Piles hold a beach track down, and this part joins one to the side of a rail. The rail is 100 mm high and starts 30 mm above the sand, which is the datum for heights; its web is flat from 36 to 124 mm. A pile of 33.7 mm tube is driven down through the part and gripped by an M8 set screw at 60 mm; the pile's top ends up at 88 mm. At the stations that hold piles, a 4 mm thin nut is tacked outside to lengthen the thread. A plastic cover is held by an M4 screw at 100 mm. On a steep beach one pile may take 400 N along the track, and 750 N down where sand has washed out. It lives in sea water; 2,480 are needed a year.

A plain piece of 316 pipe does this with a saw cut and two tapped holes. A 42.4 × 4 mm pipe has a bore of 34.4 mm, so the pile drops through with 0.7 mm of play, and the set screw pushes it against the far wall. That holds for pipe of nominal size only: a wall 10% over, which is a usual tolerance, leaves a bore of 33.6 mm, and the pile sticks. Each tapped sleeve must therefore pass a 34.1 mm plug, or be bored out to 34.4 mm, before it is welded on.

The 4 mm wall is what makes threads possible. It gives the M4 screw nearly six turns, all that a cover asks. The M8 screw gets only three, which is why the pile's grip needs the extra nut.

The sleeve is 80 mm long, from 30 to 110 mm above the sand. It stays within the rail's height and can be welded to the web along both flanks for 74 mm, from 36 mm up; below that the rail's edge curves away from it. The grip sits 30 mm from its lower end, and the cover's screw 40 mm above that, clear of the nut and of the pile's top. Both holes face outward, where a key reaches them.

The model, in CadQuery:

```python
"""Sleeve. Its lower end is at z = 0, 30 mm above the sand, and +x points away from the rail."""

import cadquery as cq

RAIL_Z0 = 30
SLEEVE_D = 42.4
SLEEVE_WALL = 4
SLEEVE_H = 80
SLEEVE_SCREW_Z = 30
WELL_Z = 100

sleeve = (
    cq.Workplane("XY")
    .circle(SLEEVE_D / 2)
    .circle(SLEEVE_D / 2 - SLEEVE_WALL)
    .extrude(SLEEVE_H)
)
screw_hole = (
    cq.Workplane("YZ", origin=(0, 0, SLEEVE_SCREW_Z)).circle(8 / 2).extrude(SLEEVE_D)
)
well_hole = (
    cq.Workplane("YZ", origin=(0, 0, WELL_Z - RAIL_Z0)).circle(4 / 2).extrude(SLEEVE_D)
)

result = sleeve.cut(screw_hole).cut(well_hole)
```
